When a drone is folded for the road, its propeller blades lie back along the arm's tube and would flap and chafe. This part ties them down: the tube is 37.9 mm across, and about 300 mm from their pivots the two blades lie side by side, 88 mm wide together, between 97 and 106 mm from the tube's axis. Their tips end 21 mm short of the arm's hinge. It is fitted and removed by hand every day with wet gloves, must not mark blades or tube, and may reach no further than 150 mm from the tube's axis. Each machine has six arms, which makes 3,000 a year.

One soft piece that needs no strap or buckle is hardest to misuse, so I press it from stiff EVA foam, 20 mm thick. The foam itself is the spring, and it can't scratch.

The jaws have a 37 mm bore, 0.9 mm under the tube, so they grip. Their throat is 28 mm wide, which the tube must force open, and it flares to 40 mm at the mouth to guide it in.

Both blades share one slot, 90 mm long and 8 mm wide, centred 101.5 mm from the tube's axis. It reaches 1 mm past them at each end, and the foam presses on them by about 0.5 mm above and below. Its closed outline stops the blades from spreading. It has to go on over their tips: the holder is snapped onto the tube and pushed against the hinge, where its 20 mm just fit, then the blades are folded, a finger lifts their tips into the slot, and it slides out over them. The blades are thinner and narrower at the tips, so it starts loose and tightens on the way.

A roomy slot of 100 mm by 28 mm would go on more easily, but it would only catch the blades and not tie them down: they could still flap about 9 mm up or down and swing 6 mm outward.

A second slot between tube and blades only saves foam. The outline ends at 130 mm. Every face is square to the flat, so a simple two-plate mould makes it.

The part in CadQuery (millimetres):

```python
"""Blade holder. Stiff EVA foam; it ties the folded blades to their tube for transport."""

import math
import cadquery as cq

TUBE_D = 38
HOLDER_T, HOLDER_GRIP, HOLDER_THROAT, HOLDER_NOTCH = 20, 1, (28, 40), 4
HOLDER_HALF = [(-40, 41, 6), (58, 46, 60), (104, 63, 20), (130, 36, 8)]
HOLDER_SLOTS = [(101.5, 8, 90), (57, 22, 70)]  # x, width and length; the first grips both blades, which are 9 high


def outline(corners):
    """A closed outline through corners (x, y) or (x, y, radius)."""
    points = [cq.Vector(*c[:2]) for c in corners]
    plan = cq.Workplane("XY").moveTo(*corners[0][:2])
    for k in range(1, len(corners)):
        here = points[k]
        if len(corners[k]) == 2:
            plan = plan.lineTo(here.x, here.y)
            continue
        back = (points[k - 1] - here).normalized()
        on = (points[(k + 1) % len(points)] - here).normalized()
        radius, half = corners[k][2], back.getAngle(on) / 2
        reach = radius / math.tan(half)
        start, end = here + back * reach, here + on * reach
        middle = here + (back + on).normalized() * (radius * (1 / math.sin(half) - 1))
        plan = plan.lineTo(start.x, start.y).threePointArc((middle.x, middle.y), (end.x, end.y))
    return plan.close()


def blade_holder():
    """Jaws that spring over the tube, a slot for both folded blades, and a lightening slot."""
    (throat, mouth), foot, end = HOLDER_THROAT, HOLDER_HALF[0][0], HOLDER_HALF[-1][0]
    half = [(0, throat / 2), (foot / 2, throat / 2, 4), (foot, mouth / 2, 2), *HOLDER_HALF, (end, HOLDER_NOTCH)]
    corners = half + [(end - HOLDER_NOTCH, 0, 1)] + [(x, -y, *r) for x, y, *r in reversed(half)]
    body = outline(corners).extrude(HOLDER_T)
    body = body.cut(cq.Workplane("XY").circle((TUBE_D - HOLDER_GRIP) / 2).extrude(HOLDER_T))
    for x, width, length in HOLDER_SLOTS:
        body = body.cut(cq.Workplane("XY").center(x, 0).slot2D(length, width, 90).extrude(HOLDER_T))
    return body


result = blade_holder()
```
